Please design the cross wall that closes the rear of an electronics bay in a floor robot. There is a bay on each side of the middle, so 2,400 walls a year.

From the robot's middle and the ground, each bay is bounded by a keel plate whose outer face is at 43.5, a side wall whose outer face is at 173 and which ends at the front of the cross wall, a 4 mm floor whose top is 173 high and a top frame at 291. The floor has a slot for a tenon 16 long at 128; the 4 mm keel plate is notched 8 deep at its top edge.

The left wall holds two panel units with M16 barrels and 19 mm hexagons, the right wall one. They sit 196 high and are worked from behind. Two scanner cables pass the left wall near the top, and one keypad cable the right. Their jackets must not chafe. The wall also stiffens the frame.

Two sides with slightly different equipment could mean two parts. One flat plate, turned over for the other side, serves both.

It is laser-cut from 4 mm S235, 129.5 wide and 118 high, and welded in. A tenon below enters the floor and stops 0.5 short of its underside, so that the plate seats on its edge. A small tongue at the top enters the keel plate's notch.

Two 16.5 mm holes, at 64 and 92 from the middle, take the M16 barrels. Their 28 mm pitch leaves about 6 mm between the hexagons' corners. Two 20 mm holes at height 265 take rubber grommets, which keep the cables off the cut edge.

The price of a common plate is that one barrel hole and one grommet hole on the right have no use. At 2,400 a year I prefer that to a second part on the shelf.

The part in CadQuery (millimetres):

```python
"""Rear bulkhead, drawn flat: x runs outward from the robot's middle, and y is the height over the ground."""

import cadquery as cq

HEIGHT = 300
PLATE_T = 5
SHELF = 177.5
PLATE_LOW = HEIGHT - PLATE_T
WALL = 3
SHEET = 4
TENON = 16
TENON_RELIEF = 0.5
REAR_BULK_TENON = 128
KEEL_X = 39.5
KEEL_OUT = KEEL_X + SHEET
FLOOR_TOP = SHELF - WALL - 1.5
FRAME_Z = PLATE_LOW - SHEET
FLOOR_Z = FLOOR_TOP - SHEET
SIDE_X = 169  # from the robot's middle: the side wall's inner face
REAR_GROMMETS = [(72, 265), (106, 265)]
GROMMET_D = 20
SERVICE_X, SERVICE_Z, SOCKET_HOLE = (64, 92), 196, 16.5

KEEL_MID, FLOOR_MID = (level + SHEET / 2 for level in (KEEL_X, FLOOR_Z))

wall = (
    cq.Workplane("XY")
    .moveTo((KEEL_OUT + SIDE_X + SHEET) / 2, (FLOOR_TOP + FRAME_Z) / 2)
    .rect(SIDE_X + SHEET - KEEL_OUT, FRAME_Z - FLOOR_TOP)
    .pushPoints(REAR_GROMMETS)
    .circle(GROMMET_D / 2)
    .pushPoints([(x, SERVICE_Z) for x in SERVICE_X])
    .circle(SOCKET_HOLE / 2)
    .extrude(SHEET)
    # The tenon ends inside the floor's slot, so that a plate seats on the floor alone.
    .moveTo(REAR_BULK_TENON, FLOOR_MID + TENON_RELIEF)
    .rect(TENON, SHEET)
    .extrude(SHEET)
    .moveTo(KEEL_MID, FRAME_Z - TENON / 4)
    .rect(SHEET, TENON / 2)
    .extrude(SHEET)
)

result = wall
```
